The moving face of a robot joint bolts to a link with a 60 mm register and passes a 16 mm cable bundle back through the whole joint, inside a shaft of 21 mm bore that spins at 4,140 rpm. From z = 0, where it lies on a gear ring with a 45 mm bore 2.3 deep, sixteen M3 link bolts pass through on a 54 mm circle at 18° steps, under 66 N m peak, and the four places at 0, 90, 180 and 270° are free for M2.5 screws that hold the joint together before the link is fitted. A shaft seal turns with the fast shaft and runs round the tube at z = −6.5 to −2.5, an encoder hub stops at −51.8 and is keyed at −54.7 on the 0° side, and a 20 mm bore bearing sits at −66 to −62, with the tube ending at −67; 1,000 are made yearly.

One piece keeps the tube square to the face without a joint to seal, so flange and tube are turned together from 6061 and bored 18 through. The tube's wall is just under 1 mm, which leaves 0.5 of gap to the spinning shaft over most of its length.

At 4,140 rpm a seal lip would run at over 4 m/s and wear aluminium. The first 8 mm of the tube below the pilot are therefore 20.03 across, a press seat for a steel wear sleeve. The rest is 19.97 and slides through the rear bearing.

The plate is 3 thick. A 45 mm pilot, 2 high and 0.005 small, centres it in the gear ring. Four pockets, 1.5 deep and open at the rim, sink the countersunk screws below the link's face. A groove 0.6 wide takes a retaining ring as the hub's stop, and a 1.2 mm hole takes the point of its key screw.

CAD program (FreeCAD, mm):

```python
"""Output flange."""

import math

import FreeCAD as App
import Part
from FreeCAD import Vector

BORE_D = 18
LENGTH = 72.5
EDGE = 0.5  # chamfer on outer rims
LEAD = 0.3  # lead-in on seats, pilots and holes
SLIP = 0.03  # play of a sliding fit, taken off the shaft or added to the bore
SNUG = 0.005  # play of the pilot that centres the flange in the gear ring (a transition fit, drawn home by the screws)
TIGHT = 0.03  # interference of the wear sleeve
CLEAR = {2: 2.4, 2.5: 2.9, 3: 3.4}
FLANGE_D, FLANGE_T = 60, 3
RECESS_D, RECESS_DEPTH = 44, 0.3
OUT_PCD, OUT_PLACES, OUT_HOLE_D, OUT_HOLE_SINK = 54, 20, 3.2, 3.7
POCKETS, POCKET_W, POCKET_DEPTH, POCKET_CORNER, POCKET_BLEND = 4, 6, 1.5, 1, 0.5
FLANGE_SCREW_D = 2.5
FLANGE_SCREW_HEAD = 4.4
FLANGE_PILOT_D, FLANGE_PILOT_H = 45, 2  # 1.4 of it bears between the lead-ins
TUBE_D = 20
SLEEVE_L = 8
POCKET_ANGLES = [360 / POCKETS * k for k in range(POCKETS)]
OUT_HOLE_ANGLES = [360 / OUT_PLACES * k for k in range(OUT_PLACES) if k % (OUT_PLACES // POCKETS)]
RING_T = 15
SPLINE_T = 6
BRIM_T = 3
LAND_H = 1.5
STUB_L = 1.2
HOUSING_FLANGE_T, WAIST_H, PLATE_T, COVER_H = 7.5, 6.5, 7, 12.5
COVER_BACK_H = 6
BOSS_H = 2
DRIVER_T = 1.6
SENSOR_T = 1
STANDOFF_H = 4
CHIP_H, SENSE_GAP, TRACK_T = 0.9, 0.4, 1
HUB_FLANGE_T = 1
HUB_GAP = 0.4
STOP_T = 0.5
STOP_GROOVE_D = 19.4
STOP_GROOVE_W = 0.6
SET_SCREW_DOWN = 3.6
KEY_HOLE_D = 1.2
XT30_H = 9.5
Z_FLANGE = LENGTH - FLANGE_T
Z_SPLINE = Z_FLANGE - SPLINE_T
Z_RING_TOP = Z_SPLINE - LAND_H
Z_RING = Z_RING_TOP - RING_T
Z_HOUSING = Z_RING - BRIM_T
Z_SHELF = Z_HOUSING - HOUSING_FLANGE_T - WAIST_H
Z_COVER = Z_SHELF - PLATE_T
Z_BACK = Z_COVER - COVER_H - COVER_BACK_H
Z_DRIVER = XT30_H
Z_SENSOR = Z_DRIVER + DRIVER_T + STANDOFF_H
Z_TRACK = Z_SENSOR + SENSOR_T + CHIP_H + SENSE_GAP
Z_HUB = Z_TRACK + TRACK_T
Z_NUT_BACK = Z_HUB + HUB_FLANGE_T + HUB_GAP
Z_SHAFT_END = Z_NUT_BACK - STUB_L
Z_STOP = Z_SHAFT_END - HUB_GAP - STOP_T
Z_SET_SCREW = Z_HUB - SET_SCREW_DOWN
TUBE_L = Z_FLANGE - Z_BACK + BOSS_H


def polar(r, angle, z=0.0):
    return Vector(r * math.cos(math.radians(angle)), r * math.sin(math.radians(angle)), z)


def circle_of(pcd, angles, z=0.0):
    return [polar(pcd / 2, a, z) for a in angles]


def broken(corners):
    """Corners (diameter, z) or (diameter, z, chamfer) of a closed half section, as points (radius, 0, z)."""
    points = []
    for before, (d, z, *size), after in zip(corners[-1:] + corners[:-1], corners, corners[1:] + corners[:1]):
        here = Vector(d / 2, 0, z)
        if size:
            for other in (before, after):
                along = Vector(other[0] / 2, 0, other[1]) - here
                along.normalize()
                points.append(here + along * size[0])
        else:
            points.append(here)
    return points


def half_section(corners):
    points = broken(corners)
    return Part.Face(Part.makePolygon(points + points[:1]))


def ring_section(bore, outside, z0, z1):
    return [(bore, z0), (outside, z0), (outside, z1), (bore, z1)]


SLEEVE_FOOT = -FLANGE_PILOT_H - SLEEVE_L
FLANGE = [
    (BORE_D, -TUBE_L, LEAD), (TUBE_D - SLIP, -TUBE_L, LEAD), (TUBE_D - SLIP, SLEEVE_FOOT - EDGE), (TUBE_D + TIGHT, SLEEVE_FOOT),
    (TUBE_D + TIGHT, -FLANGE_PILOT_H), (FLANGE_PILOT_D - SNUG, -FLANGE_PILOT_H, LEAD), (FLANGE_PILOT_D - SNUG, 0), (FLANGE_D, 0, LEAD),
    (FLANGE_D, FLANGE_T, EDGE), (RECESS_D, FLANGE_T), (RECESS_D, FLANGE_T - RECESS_DEPTH), (BORE_D, FLANGE_T - RECESS_DEPTH, EDGE)]
STOP_TOP = Z_STOP + STOP_T - Z_FLANGE
STOP_GROOVE = ring_section(STOP_GROOVE_D, TUBE_D, STOP_TOP - STOP_GROOVE_W, STOP_TOP)


def pocket_outline(grow=0.0):
    """Half of a screw pocket on +x: radius of its round end, centre of the corner at the rim, radius there."""
    y = POCKET_W / 2 + POCKET_CORNER
    return POCKET_W / 2 + grow, (math.sqrt((FLANGE_D / 2 - POCKET_CORNER) ** 2 - y ** 2), y), POCKET_CORNER - grow


def pocket_wire(z, grow=0.0):
    r, (cx, cy), corner = pocket_outline(grow)
    x0, x1, x2 = OUT_PCD / 2, cx + corner, FLANGE_D / 2 + 2
    m = corner * math.sqrt(0.5)

    def line(a, b):
        return Part.LineSegment(Vector(*a, z), Vector(*b, z)).toShape()

    def arc(a, b, c):
        return Part.Arc(Vector(*a, z), Vector(*b, z), Vector(*c, z)).toShape()

    return Part.Wire([
        arc((x0, r), (x0 - r, 0), (x0, -r)),
        line((x0, -r), (cx, -r)),
        arc((cx, -r), (cx + m, -cy + m), (x1, -cy)),
        line((x1, -cy), (x1, -cy - 2)),
        line((x1, -cy - 2), (x2, -cy - 2)),
        line((x2, -cy - 2), (x2, cy + 2)),
        line((x2, cy + 2), (x1, cy + 2)),
        line((x1, cy + 2), (x1, cy)),
        arc((x1, cy), (cx + m, cy - m), (cx, r)),
        line((cx, r), (x0, r)),
    ])


def countersunk(p, hole_d, sink_d, depth):
    """Cutter for a hole down from p with a 90 degree countersink."""
    down = Vector(0, 0, -1)
    hole = Part.makeCylinder(hole_d / 2, depth, p, down)
    return hole.fuse(Part.makeCone(sink_d / 2, 0, sink_d / 2, p, down))


pocket = Part.Face(pocket_wire(FLANGE_T)).extrude(Vector(0, 0, -POCKET_DEPTH))
floor_edges = [e for e in pocket.Edges if e.CenterOfMass.z < FLANGE_T - POCKET_DEPTH + 0.01]
pocket = pocket.makeFillet(POCKET_BLEND, floor_edges)
lead_in = Part.makeLoft([pocket_wire(FLANGE_T - LEAD), pocket_wire(FLANGE_T, LEAD)], True, True)
pocket = pocket.fuse(lead_in).removeSplitter()

axis = Vector(0, 0, 1)
flange = half_section(FLANGE).revolve(Vector(0, 0, 0), axis, 360)
flange = flange.cut(half_section(STOP_GROOVE).revolve(Vector(0, 0, 0), axis, 360))
flange = flange.cut(Part.makeCylinder(KEY_HOLE_D / 2, TUBE_D, Vector(0, 0, Z_SET_SCREW - Z_FLANGE), Vector(1, 0, 0)))
for angle in POCKET_ANGLES:
    flange = flange.cut(pocket.rotated(Vector(0, 0, 0), axis, angle))
for p in circle_of(OUT_PCD, OUT_HOLE_ANGLES, FLANGE_T):
    flange = flange.cut(countersunk(p, OUT_HOLE_D, OUT_HOLE_SINK, FLANGE_T + 1))
for p in circle_of(OUT_PCD, POCKET_ANGLES, FLANGE_T - POCKET_DEPTH):
    flange = flange.cut(countersunk(p, CLEAR[FLANGE_SCREW_D], FLANGE_SCREW_HEAD, FLANGE_T))

result = flange.removeSplitter()
Part.show(result)
```
